Design the top frame of an electronics cabinet on a driverless vehicle. It stiffens the open-fronted sheet body, holds the upper door pivots and catches, and carries a plastic cap with the screen. Cables must pass up into the cap, and a hand must reach through.

At this height, with x forward and y from the centre line:
- the body's inner faces are at x = 196.5 and y = ±238.5, and its sides end at x = 368;
- in front of that the frame shows between doors and cap, and follows their curved outline, 480 mm wide and reaching x = 475;
- 8 mm door pivots stand at x = 385, y = ±226;
- the cap is held from below by M4 screws at x = 240 and 340, y = ±225;
- two catches hang at x = 438, with M4 threads at y = ±19 and ±49, and each takes a 40 N push.

The doors weigh about 2.4 kg each. Quantity: 80 a year.

Everything this frame holds lies in one plane, so it is a flat ring, laser-cut from 3 mm steel with no bends. It can be welded inside the 1.5 mm body, where it holds the sides square.

The rear part fits inside the sheet. From the sides' front edges on, the outline steps out to the full width, so the frame covers the doors' upper edges and the cap's rim meets it flush.

The opening is 180 × 390 mm with 45 mm corners, enough for a hand and the cables. It leaves about 43 mm at each side for the cap's screws, and 75 mm in the middle of the front, where the catches hang. The narrowest bar, 23.5 mm, is at the back, against the body's wall. The pivot holes are 8.3 mm, with about 8 mm of metal outside them.

The part in build123d (millimetres):

```python
"""Cabinet frame."""

from math import asin, atan2, cos, hypot, sin, tan
from build123d import *

APEX, HALF_W = 500, 240  # half length over the arched ends, half width
END_R, CORNER_R = 420, 45
BEND_FLAT = 4  # straight between the rolled arch and its corner
COVER_T = 1.5
END_X = APEX - END_R
END_ANGLE = asin((HALF_W - CORNER_R) / hypot(END_R - CORNER_R, BEND_FLAT)) - atan2(BEND_FLAT, END_R - CORNER_R)
CORNER_X = END_X + (END_R - CORNER_R) * cos(END_ANGLE) - BEND_FLAT * sin(END_ANGLE)
CABINET_BACK, CABINET_H, CABINET_R, CABINET_PLATE_T = 195, 630, 12, 3
LEAN = atan2(25, CABINET_H)  # the doors lean back
DOOR_EDGE = 396
DOOR_GAP = 3
HINGE_X, HINGE_Y, HINGE_D = 410, 226, 8  # pivot inside each door
RIB_PAD = 470
UPPER_RIB_Z = 615
CATCH_Y, CATCH = 34, (16, 46, 28)
CAP_BLOCKS = [(x, y) for x in (240, 340) for y in (-225, 225)]
CLEARANCE = {3: 3.4, 4: 4.5, 5: 5.5, 6: 6.6, 8: 9}
SIDES = (-1, 1)


def holes(points, d):
    """Round cut-outs in the sketch being built."""
    with Locations(*points):
        Circle(d / 2, mode=Mode.SUBTRACT)


def patch(x0, x1, y0, y1, r=0, mode=Mode.ADD):
    """A rectangle by its edges, in the sketch being built."""
    with Locations(((x0 + x1) / 2, (y0 + y1) / 2)):
        if r:
            RectangleRounded(abs(x1 - x0), abs(y1 - y0), r, mode=mode)
        else:
            Rectangle(abs(x1 - x0), abs(y1 - y0), mode=mode)


def nose(inset=0, tail=0):
    """The vehicle's arched end at +x with its rounded corners, back to x = tail; the cabinet's front follows it."""
    c, s = cos(END_ANGLE), sin(END_ANGLE)
    x, y, half = END_X + (END_R - inset) * c, (END_R - inset) * s, HALF_W - inset
    with BuildSketch() as outline:
        with BuildLine():
            ThreePointArc((x, -y), (APEX - inset, 0), (x, y))
            for side in SIDES:
                flat = Line((x, side * y), (x - BEND_FLAT * s, side * (y + BEND_FLAT * c)))
                RadiusArc(flat @ 1, (CORNER_X, side * half), -side * (CORNER_R - inset))
                Line((CORNER_X, side * half), (tail, side * half))
            Line((tail, -half), (tail, half))
        make_face()
    return outline.sketch


def cabinet_plan(z, inset=0, r=CABINET_R):
    """The cabinet's outline at a height above its foot."""
    shift = z * tan(LEAN)
    with BuildSketch() as outline:
        with Locations((-shift, 0)):
            add(nose(inset, CABINET_BACK + inset + shift))
        fillet(outline.vertices().group_by(Axis.X)[0], r)
    return outline.sketch


def side_edge(z):
    """Where the body's sides end, behind the doors."""
    return (DOOR_EDGE - DOOR_GAP) / cos(LEAN) - z * tan(LEAN)


def cabinet_plate(z):
    """A plate that fits inside the body and reaches out under or over the doors."""
    with BuildSketch() as outline:
        add(cabinet_plan(z))
        patch(0, side_edge(z) + 0.5, -HALF_W - 1, HALF_W + 1, mode=Mode.SUBTRACT)
        add(cabinet_plan(z, COVER_T, CABINET_R - COVER_T))
    return outline.sketch


def hinge_point(side, z):
    return (HINGE_X / cos(LEAN) - z * tan(LEAN), side * HINGE_Y, z)


CATCH_FACE = RIB_PAD / cos(LEAN) - (UPPER_RIB_Z + 6) * tan(LEAN)
CATCH_SCREWS = [(CATCH_FACE - CATCH[0] / 2, side * CATCH_Y + v) for side in SIDES for v in (-15, 15)]

with BuildPart() as frame:
    with BuildSketch():
        add(cabinet_plate(CABINET_H - CABINET_PLATE_T))
        patch(CABINET_BACK + 25, 400, -195, 195, 45, Mode.SUBTRACT)
        holes([hinge_point(side, CABINET_H - CABINET_PLATE_T / 2)[:2] for side in SIDES], HINGE_D + 0.3)
        holes(CAP_BLOCKS + CATCH_SCREWS, CLEARANCE[4])
    extrude(amount=CABINET_PLATE_T)

result = frame.part
```
